Two equal links side by side join a crank to a drone's retracting leg and lock it when it is down; in a 2 g landing the pair is pressed with about 875 N. Crank and leg lug are each 4 mm thick and turn freely on 4 mm pins, 31 mm apart, which the links must hold fast, and the pins are 10 mm long. The mechanism is open to damp outdoor air and moves a few times in each flight; 400 links are needed a year.

Each link takes half the load, about 440 N. Stainless sheet 2 mm thick stands it in a small space and does not rust where the black finish wears.

The link is a plain slot shape, 8 mm wide and 39 mm long. Beside a pin hole, 2 x (8 - 4) = 8 mm² remain, so even the full 440 N there gives only 55 MPa. The bearing pressure on the pin is the same.

The pins are pressed into both links, so they need no clips, and all turning happens in the thicker crank and lug. With small gaps the stack is 8.4 mm wide, which the 10 mm pins cover.

A laser cuts the outline. The holes decide both the press fit and the locking angle, so they are drilled and reamed to 3.98 mm at 31 mm centres in a jig.

CAD program (CadQuery, mm):

```python
"""Link."""

import cadquery as cq

PRESS = 0.02
LINK_L = 31
LINK_T = 2
LINK_PIN = 4

result = (
    cq.Workplane("XY")
    .center(LINK_L / 2, 0)
    .slot2D(LINK_L + 8, 8)
    .extrude(LINK_T)
    .cut(
        cq.Workplane("XY")
        .pushPoints([(0, 0), (LINK_L, 0)])
        .circle((LINK_PIN - PRESS) / 2)
        .extrude(LINK_T)
    )
)
```
